- Lower half of a winch handle's turning palm knob, on a fixed 14.03 mm shaft; 8,000 a year.
- Datum: its underside, z = 0. A washer lies 0.6 mm below.
- Two rows of twelve 4.76 mm balls, on an 18.8 mm pitch circle: centres at z 1.3, taking thrust downward, and z 29.1, taking pull upward. A fixed 20 mm washer lies over the upper row at z 31.7.
- Cap: meets it at z 22.5, 61 mm across. Its skirt hangs 4 mm lower, 55.2 mm across, with a 56.3 mm bead 2.2 to 2.5 mm below the seam and a 30° ramp above it. Six notches, 1.2 mm wide and 3.3 mm high, rise from the skirt's lower edge.
- Loads: 250 N sideways at the seam, or 250 N down.
- Salt water gets under the cap and must drain.

Races and a snap fit in one piece call for a slippery, springy plastic: black acetal, injection moulded. It must be a UV-stabilised grade, as the sun on deck makes plain acetal brittle.

The neck holds one race and a 28 mm sleeve above it the other, 28 mm apart. The side push at the seam falls between them, so the knob doesn't tip. The lower race wraps over its balls for thrust. The upper one opens in a cone, which lifts the balls against the washer when the knob is pulled.

A flaring neck carries the 61 mm rim. Inside the rim, a bead 55.4 mm across overlaps the cap's by 0.45 mm a side. Its ramps draw the cap down, and let the bead strip off the mould core.

Six 1.2 mm ribs stiffen the bowl and key into the cap's notches. They stop short of the rim, which must spring. They also stop short of the sleeve, which leaves a gutter to a 4 × 1.5 mm drain slot in the neck.

The part in FreeCAD (millimetres):

```python
"""Knob support. The bead in its rim has a ramp each way: it strips off the mould, and draws the cap down on the seam.
The ribs stop short of the rim, which must spring, and of the sleeve, round which a gutter leads to the drain."""

import math
import FreeCAD as App
import Part
from FreeCAD import Vector


def tan(degrees):
    return math.tan(math.radians(degrees))


def polar(r, degrees):
    return r * math.cos(math.radians(degrees)), r * math.sin(math.radians(degrees))


boss_top = 54
seat_h = 0.8
boss_seat = boss_top + seat_h
run_gap = 0.6
stack_play = 0.2
core_draft = 0.6
grip_z, grip_l = boss_seat + run_gap, 101.3
ring_z = grip_z + grip_l
ring_t = 3
knob_z, knob_d, support_h = ring_z + ring_t + run_gap, 61, 22.5
knob_neck, knob_flare = [(14.5, 0), (16.5, 7), (19.5, 11.3)], (28, 16.5)
shaft_top = 192
ball_d = 4.76
track_r = 9.4
track_depth = 0.5
race_r, race_wrap, race_cone, race_mouth, lip_r = 2.5, 30, 30, 0.5, 11
shelf_r, shelf_t, shelf_slope = 7.5, 1.6, 15
race_z = ball_d - race_r - track_depth - run_gap  # centre of the thrust race, above the knob's underside
shelf_z = race_z + polar(race_r, race_wrap)[0]
bushing_l = 6
sleeve_d, sleeve_h = 28, shaft_top - run_gap - knob_z
knob_floor = [(14.25, 8.3), (15.2, 8.3), (17.7, 13.4), (27.4, 18.2)]
drain_at, drain_l, drain_w = 15.1, 4, 1.5  # a slot down the back of the neck
rib_outline = [(17.5, 12), (26.7, 17.3), (26.6, 21.5), (24, 21.5)]
rib_count = 6
rib_t = 1.2
snap_r = 27.6
snap_play = 0.1
corner_r = 0.5
snap_fit = 0.15
barb, barb_at, barb_land, barb_angle = 0.55, 1.2, 0.3, 30
row_z = [boss_seat - track_depth + ball_d / 2, ring_z - bushing_l - race_r, ring_z + ring_t - track_depth + ball_d / 2, shaft_top - stack_play - ball_d / 2]

origin, up = Vector(0, 0, 0), Vector(0, 0, 1)


def on_xz(point):
    return Vector(point[0], 0, point[1])


def polyline(points, corners=()):
    """Edges through points on XZ, with the given corners rounded."""
    edges, start = [], on_xz(points[0])
    for i in range(1, len(points)):
        end = on_xz(points[i])
        if points[i] in corners:
            back = (start - end).normalize()
            ahead = (on_xz(points[i + 1]) - end).normalize()
            inward = (back + ahead).normalize()
            half = back.getAngle(ahead) / 2
            trim = corner_r / math.tan(half)
            arc_start, arc_end = end + back * trim, end + ahead * trim
            arc_middle = end + inward * (corner_r / math.sin(half) - corner_r)
            edges.append(Part.LineSegment(start, arc_start).toShape())
            edges.append(Part.Arc(arc_start, arc_middle, arc_end).toShape())
            start = arc_end
        else:
            edges.append(Part.LineSegment(start, end).toShape())
            start = end
    return edges


def arc(start, middle, end):
    return Part.Arc(on_xz(start), on_xz(middle), on_xz(end)).toShape()


def spline(points, start_tangent, end_tangent):
    curve = Part.BSplineCurve()
    curve.interpolate(
        Points=[on_xz(p) for p in points],
        InitialTangent=on_xz(start_tangent),
        FinalTangent=on_xz(end_tangent),
    )
    return curve.toShape()


def revolve(outline, angle=360):
    """Revolve a closed outline on XZ about Z."""
    return Part.Face(Part.Wire(outline)).revolve(origin, up, angle)


def drafted_bar(x, length, width, z):
    """A bar along X, as high as the support, with drafted sides."""
    low, high = width / 2, width / 2 - support_h * tan(core_draft)
    top = z + support_h
    profile = Part.makePolygon([
        Vector(x, -low, z), Vector(x, low, z), Vector(x, high, top), Vector(x, -high, top), Vector(x, -low, z),
    ])
    return Part.Face(profile).extrude(Vector(length, 0, 0))


def race_point(z, degrees):
    x, y = polar(race_r, degrees)
    return track_r + x, z + y


def ball_bore(high, length):
    """A drafted bore. A shelf carries the lower race over the top of its balls, for the palm's thrust; the race at high runs out in a cone."""
    outer, low_lip = track_r + race_r, lip_r - high * tan(core_draft)
    shelf_root = (low_lip, shelf_z + shelf_t + (low_lip - shelf_r) * tan(shelf_slope))
    cone = race_point(high, -race_cone)
    race_end = race_point(race_z, 90 + race_wrap)
    outline = polyline([(outer, high), (outer, length), (0, length), (0, 0), (outer + race_mouth, 0), (outer, race_mouth), (outer, race_z)])
    outline.append(arc((outer, race_z), race_point(race_z, (90 + race_wrap) / 2), race_end))
    outline += polyline([race_end, (shelf_r, shelf_z), (shelf_r, shelf_z + shelf_t), shelf_root,
                         (lip_r, cone[1] - (cone[0] - lip_r) / tan(race_cone)), cone], [shelf_root])
    outline.append(arc(cone, race_point(high, -race_cone / 2), (outer, high)))
    return revolve(outline)


bore = ball_bore(row_z[3] - knob_z, sleeve_h)
bead_r, groove_r, rim = snap_r + snap_play, snap_r + snap_play + barb, (knob_d / 2, support_h)
bead_z, groove_z = (support_h - barb_at - (r - snap_r + snap_fit) / tan(barb_angle) for r in (bead_r, groove_r))

rib_sector = revolve(polyline(rib_outline + rib_outline[:1]), 360 / rib_count).rotated(origin, up, -180 / rib_count)
rib = drafted_bar(track_r, knob_d / 2, rib_t, rib_outline[0][1]).common(rib_sector)
ribs = [rib.rotated(origin, up, i * 360 / rib_count) for i in range(rib_count)]

flare = (knob_flare[0] - knob_neck[-1][0], knob_flare[1] - knob_neck[-1][1])
section = [spline(knob_neck, (0.2, 1), flare)]
section += polyline([knob_neck[-1], knob_flare])
section.append(spline([knob_flare, rim], flare, (0.03, 1)))
section += polyline([rim, (groove_r, support_h), (bead_r, bead_z + barb_land), (bead_r, bead_z), (groove_r, groove_z), (groove_r, groove_z - barb_land),
                     *knob_floor[::-1], (sleeve_d / 2, sleeve_h), (0, sleeve_h), (0, 0), knob_neck[0]], knob_floor)

end_x = (drain_l - drain_w) / 2
drain_ends = []
for x, turn in ((end_x, -90), (-end_x, 90)):
    half_cone = Part.makeCone(drain_w / 2, drain_w / 2 - support_h * tan(core_draft), support_h, Vector(x, 0, 0), up, 180)
    drain_ends.append(half_cone.rotated(Vector(x, 0, 0), up, turn))
drain = drafted_bar(-end_x, 2 * end_x, drain_w, 0).fuse(drain_ends).translated(Vector(0, drain_at, 0))

# The seam of the revolved faces is turned to the drain, which cuts right through the fillet of the gutter
support = revolve(section).rotated(origin, up, 90).cut(bore).fuse(ribs).cut(drain)

result = support
Part.show(result)
```
